- Job: the fixed rail of a roller guide in a small air slide. A row of rollers runs along each side, between it and the moving table.
- Datum: body's front face x = 0, centre line y = 0, roller height z = 0, body toward +z.
- Body: flat seat at z = 5 between ribs 16.08 mm apart and 1.5 deep. Two M4 screws enter from it at x = 4.8 and 37.8 and reach z = -0.8.
- Rollers: 3 x 2.8 mm, 60 HRC, crossed at 45°, centres at y = ±8.25. The rows sweep x = -1.5 to 51.5.
- Machine bolts: M4 at x = 15 and 55, heads 7 x 4 mm, toward the table. The table's floor passes at z = -3.5.
- A stop plate on each end, held by two M2.5 x 4 screws, 7 apart.
- Worst load: 560 N on one roller (estimate).
- Greased, open, -10 to 60 °C. 3,000 a year.

The rollers decide the material. A 560 N load on about 2.1 mm of flank gives √(560 × 113,000 / (π × 1.5 × 2.1)) = 2,530 MPa, which needs steel as hard as the rollers. I use O1, milled and tapped soft, hardened to 60 HRC, then ground on the long faces and in the grooves.

The section is 16 x 8 mm, to fit the ribs and stay 0.5 mm clear of the table's floor. Each side has a 90° groove with a 0.8 mm relief slot at its root. Cones at the groove ends lead the rollers in.

The rail is 68 mm long, from x = -3.5 to 64.5. That covers the rows' sweep in front. Behind, it leaves steel between the rear bolt's counterbore and the end screws.

The counterbores are 8.5 mm across and 4.5 deep, so the heads lie 0.5 mm below the face. They leave 3.5 mm of steel under the head and have a 0.5 mm root radius.

CAD program (CadQuery, mm):

```python
"""Centre rail. Origin: the front end, at the height of the rollers."""

from math import radians, sqrt, tan
import cadquery as cq

PITCH = {2.5: 0.45, 3: 0.5, 4: 0.7, 5: 0.8, 8: 1}  # ISO 261; M8 is fine
CLEARANCE = {2.5: 2.9, 3: 3.4, 4: 4.5}  # ISO 273, medium
RUN_OUT = 1.6  # pitches that the tap passes the screw, and the drill the tap
DRILL_POINT = 140
LEAD_IN = 0.3
EDGE = 0.2
MOUNT_XS = (15, 55)
RAIL_SCREW_M = 4
RAIL_SCREW_XS = (4.8, 37.8)
ROLLER_D = 3
ROLLER_Y = 8.25
RACE = ROLLER_D - 0.001  # across the flanks of two facing grooves, lightly preloaded
VEE = RACE / sqrt(2)  # from the roller's centre to the root of a 90 degree groove
RELIEF_W, RELIEF_DEPTH = 0.8, 0.1  # slot at the groove's root
RACE_MOUTH_D = 4.2  # leads the rollers into each end of a raceway
RAIL_W, RAIL_H, RAIL_L, RAIL_X = 16, 8, 68, -3.5
RAIL_BOLT_BORE_D, RAIL_BOLT_SINK, RAIL_BOLT_R = 8.5, 4.5, 0.5  # for the heads of M4 mounting bolts
GUIDE_H = 6
STOPPER_T = 1.5
STOPPER_SCREW_M, STOPPER_SCREW_L = 2.5, 4
STOPPER_ENGAGED = STOPPER_SCREW_L - STOPPER_T
RAIL_STOPPER_PITCH = 7


def core_d(m):
    return m - PITCH[m]


def tap_depth(m, engaged):
    return engaged + RUN_OUT * PITCH[m]


def drill_depth(m, engaged):
    return engaged + 2 * RUN_OUT * PITCH[m]


def point_l(d):
    return d / 2 / tan(radians(DRILL_POINT / 2))


def turned(points):
    """A solid of revolution about the X axis, from (x, radius) points."""
    return cq.Workplane("XY").polyline(points).close().revolve(360, (0, 0, 0), (1, 0, 0))


def blind_thread(m, engaged):
    """The space of a chamfered, tapped blind hole that runs from the origin toward +x."""
    tapped, drilled = tap_depth(m, engaged), drill_depth(m, engaged)
    core = core_d(m)
    return turned(
        [
            (0, 0),
            (0, m / 2 + EDGE),
            (EDGE, m / 2),
            (tapped, m / 2),
            (tapped, core / 2),
            (drilled, core / 2),
            (drilled + point_l(core), 0),
        ]
    )


def raceway(y, toward):
    """The 90 degree groove and its relief slot, for rollers centred on y; the root lies toward +y or -y."""
    return (
        cq.Workplane("YZ")
        .moveTo(y, 0)
        .polygon(4, 2 * VEE)
        .extrude(RAIL_L)
        .moveTo(y + toward * (VEE + RELIEF_DEPTH) / 2, 0)
        .rect(VEE + RELIEF_DEPTH, RELIEF_W)
        .extrude(RAIL_L)
    )


def race_mouth():
    return turned([(0, 0), (0, RACE_MOUTH_D / 2), (RACE_MOUTH_D / 2, 0)])


middle = (RAIL_H - GUIDE_H) / 2
rail = (
    cq.Workplane("XY", origin=(0, 0, middle))
    .box(RAIL_L, RAIL_W, RAIL_H, centered=(False, True, True))
    .edges("|X")
    .chamfer(LEAD_IN)
)
for side in (1, -1):
    rail = rail.cut(raceway(side * ROLLER_Y, -side))

rail = (
    rail.faces(">Z")
    .workplane(origin=(0, 0, 0))
    .pushPoints([(x - RAIL_X, 0) for x in RAIL_SCREW_XS])
    .cskHole(RAIL_SCREW_M, RAIL_SCREW_M + 2 * EDGE, 90)
)
rail = (
    rail.faces("<Z")
    .workplane(origin=(0, 0, 0))
    .pushPoints([(x - RAIL_X, 0) for x in MOUNT_XS])
    .cboreHole(CLEARANCE[RAIL_SCREW_M], RAIL_BOLT_BORE_D, RAIL_BOLT_SINK)
)
rail = (
    rail.edges("%CIRCLE")
    .edges(cq.selectors.RadiusNthSelector(-1))
    .edges(">Z")
    .fillet(RAIL_BOLT_R)
)

for side in (1, -1):
    thread = blind_thread(STOPPER_SCREW_M, STOPPER_ENGAGED).translate(
        (0, side * RAIL_STOPPER_PITCH / 2, middle)
    )
    mouth = race_mouth().translate((0, side * ROLLER_Y, 0))
    for tool in (thread, mouth):
        rail = rail.cut(tool).cut(tool.mirror("YZ").translate((RAIL_L, 0, 0)))

result = rail
```
